The solenoid of a hydraulic valve needs an outer body, 2,000 a year, that holds the coil, returns the flux of its 14 mm core and keeps out hose water. Along the axis from the rear face, an 18.96 mm steel neck enters through a 19 x 1.5 mm O-ring, under a 32.2 mm collar; the potted coil, 30.4 x 45.5 mm, starts at 8 mm; a sealed yoke disc, 32.9 x 5 mm, starts at 53.8 and presses rearward with 4.85 kN; the valve's flange lies at 59, with M4 threads on a 28 mm square and bolt heads from 18 mm above and below the axis. On top, the coil leads come out at 12 mm, a 28 mm square connector base centred at 20.5 has M3 screws at two opposite corners, 9 mm off centre each way, and an earth lead needs an M3 screw under that base; one side carries a 41 x 16 mm nameplate.

Bolt heads 18 mm from the axis set the outside: a 35 mm square reaches 17.5 mm and clears them. It is milled and bored from 11SMnPb30 bar, which carries flux and cuts easily, then blackened.

The 31 mm coil bore leaves 2 mm at the flats, but the corners bring the section to about 380 mm2 even across the lead hole, against 143 mm2 in the core. The corners also hold the four 4.5 mm holes for long M4 screws.

At the front a 33 mm recess, 5.2 mm deep, sinks the yoke disc 0.2 mm, so that the housing itself meets the flange. The disc bears on a ledge of 95 mm2: 4.85 kN makes 51 MPa. At the rear a 21.4 mm recess squeezes the O-ring by about a fifth.

The M3 threads lie 8 and 9 mm off the centreline, where the round bore leaves over 4 mm of steel instead of 2. The 5 mm lead hole is countersunk, to spare the insulation.

CAD program (FreeCAD, mm):

```python
"""Housing. Carries the return flux. Its y is up."""

from math import radians, tan
import FreeCAD as App
import Part
from FreeCAD import Vector

EDGE = 0.3  # broken edges
DRILL_ANGLE, MOUTH_ANGLE = 118, 60  # of drill points, and of milled chamfers that lead a seal in
COLLAR_RING = (19, 1.5)
SQUEEZE = 0.2
HOUSING_W, HOUSING_L = 35, 59
SCREW_PITCH = 28
SCREW_HOLE = 4.5
REAR_WALL, COIL_ROOM, YOKE_D, YOKE_DEPTH, TUBE_D, GLAND_DEPTH = 8, 31, 33, 5.2, 19, 2.3
GLAND_D = TUBE_D + 2 * COLLAR_RING[1] * (1 - SQUEEZE)
LEAD_HOLE, LEAD_HOLE_AT = 5, 12  # over the bobbin's lead channel
PLUG_AT = 20.5  # from the housing's rear face
M3 = 3
BASE_PITCH = 18
BASE_SCREWS = [(side * BASE_PITCH / 2, side * BASE_PITCH / 2) for side in (-1, 1)]
EARTH_Y = 8


def rod(d, z0, z1, x=0, y=0):
    return Part.makeCylinder(d / 2, z1 - z0, Vector(x, y, z0))


def drill_point(d, angle=DRILL_ANGLE):
    return d / 2 / tan(radians(angle / 2))


def bevel(part, d, at, inward, across=EDGE, along=None):
    """Chamfers the round edge of diameter d at the given centre."""
    return part.cut(Part.makeCone(d / 2 + across, d / 2, along or across, at, inward))


p = Part.makeBox(HOUSING_W, HOUSING_W, HOUSING_L, Vector(-HOUSING_W / 2, -HOUSING_W / 2, 0))
p = p.makeChamfer(EDGE, [e for e in p.Edges if e.BoundBox.ZLength < 1])
p = p.cut(rod(TUBE_D, 0, REAR_WALL))
p = p.cut(rod(COIL_ROOM, REAR_WALL, HOUSING_L))
p = p.cut(rod(YOKE_D, HOUSING_L - YOKE_DEPTH, HOUSING_L))
p = p.cut(rod(GLAND_D, 0, GLAND_DEPTH))
for d, z, inward in ((GLAND_D, 0, 1), (YOKE_D, HOUSING_L, -1)):
    p = bevel(p, d, Vector(0, 0, z), Vector(0, 0, inward), EDGE, drill_point(2 * EDGE, MOUTH_ANGLE))
for x in (-SCREW_PITCH / 2, SCREW_PITCH / 2):
    for y in (-SCREW_PITCH / 2, SCREW_PITCH / 2):
        p = p.cut(rod(SCREW_HOLE, -1, HOUSING_L + 1, x, y))

# holes in the top, drilled down to the housing's axis
down = Vector(0, -1, 0)
lead = Vector(0, HOUSING_W / 2, LEAD_HOLE_AT)
p = p.cut(Part.makeCylinder(LEAD_HOLE / 2, HOUSING_W / 2, lead, down))
p = bevel(p, LEAD_HOLE, lead, down)
for z, x in BASE_SCREWS + [(0, EARTH_Y)]:
    p = p.cut(Part.makeCylinder(M3 / 2, HOUSING_W / 2, Vector(x, HOUSING_W / 2, PLUG_AT + z), down))

result = p.removeSplitter()
Part.show(result)
```
